- Holds four copper connection rings in place behind a motor's coils until resin is poured round them. Heights are from the plane it rests on, all on the motor's axis.
- Below: twelve posts, one every 30°, each with a 1.4 mm pin, 2 mm long, at radius 34.7.
- Rings: strip 0.8 mm thick and 3 mm wide, on edge, at mean radii 24.3, 26.8, 29.3 and 31.8. Their lower edges lie 1.5 mm up.
- 24 coil wires come up past the rings, 3.6 mm to either side of each pin's angle.
- Two leads of the thermal switches, 0.9 mm thick, come up too, at radius 28.1, 5.4° and 10.6° to one side of one pin.
- Housing bore 76 mm; on its way in, the carrier passes a key pin that stands into the bore to radius 37.6.
- A mould core stands in the middle during potting: 39 mm across up to a height of 4.5 mm, 43.6 mm and wider above.
- The carrier is bonded to the posts, and the rings to the carrier, with epoxy. Wires are fused to the rings while they sit here. In service up to 150 °C.
- No working load once potted.
- 5,000 a year.

The carrier needs to be an open frame: wires come up through it, and resin has to run down past it. I mould it in PPS-GF40, which bears the heat of fusing nearby, and part the mould at its flat back.

Two flat hoops 1.5 mm thick do the framing. The outer one is 74.4 mm across, 0.8 mm clear of the housing all round and 0.4 mm clear of the key pin on the way in, and has twelve 1.6 mm holes for the posts' pins. The inner one has a 41.5 mm bore, clear of the mould core.

Twelve combs 2 mm wide join them. They stand midway between the pins, out of the wires' way; the nearest, a switch lead, passes about 0.6 mm from a comb. Each is 4 mm high, 0.5 mm short of the mould core's wide part, with four notches 1 mm wide down to the 1.5 mm level. A ring therefore has 0.1 mm of play a side, and 1.5 mm of plastic stands between one notch and the next. The notches hold the rings over the lower 2.5 mm of their width and leave the joints free above. They don't stop a ring from lifting or sliding round; the epoxy does that.

CAD program (CadQuery, mm):

```python
"""Bus carrier."""

import cadquery as cq

TEETH = 12
COIL_OUT = 33.5
OUTER_CHEEK = (2.4, 16.5, 10)
CAP_PIN_D = 1.4
CAP_PIN_R = COIL_OUT + OUTER_CHEEK[0] / 2
CARRIER_OD, CARRIER_RIM, CARRIER_ID, CARRIER_T, COMB_W, COMB_H = 74.4, 33.1, 41.5, 1.5, 2, 4
BUS_T = 0.8
BUS_INNER_R = 24.3
BUS_PITCH = 2.5
BUS_R = {name: BUS_INNER_R + k * BUS_PITCH for k, name in enumerate(("U", "V", "W", "star"))}
HALF_PITCH = 180 / TEETH


def carrier_blank():
    comb_profile = (
        cq.Sketch()
        .parray((CARRIER_ID / 2 + CARRIER_RIM + 2.8) / 2, HALF_PITCH, 360, TEETH)
        .rect(CARRIER_RIM + 2.2 - CARRIER_ID / 2, COMB_W)
        .reset()
        .vertices()
        .fillet(0.5)
    )
    combs = cq.Workplane("XY").placeSketch(comb_profile).extrude(COMB_H, taper=1)
    outer_ring = (
        cq.Workplane("XY")
        .circle(CARRIER_OD / 2)
        .circle(CARRIER_RIM)
        .polarArray(CAP_PIN_R, 0, 360, TEETH)
        .circle(CAP_PIN_D / 2 + 0.1)
        .extrude(CARRIER_T)
    )
    inner_ring = (
        cq.Workplane("XY")
        .circle(CARRIER_ID / 2 + CARRIER_T)
        .circle(CARRIER_ID / 2)
        .extrude(CARRIER_T)
    )
    return outer_ring.union(combs).union(inner_ring)


carrier = carrier_blank()
for radius in BUS_R.values():  # a notch in every comb for each bus ring
    notch = (
        cq.Workplane("XY", origin=(0, 0, CARRIER_T))
        .circle(radius + BUS_T / 2 + 0.1)
        .circle(radius - BUS_T / 2 - 0.1)
        .extrude(COMB_H)
    )
    carrier = carrier.cut(notch)

result = carrier
```
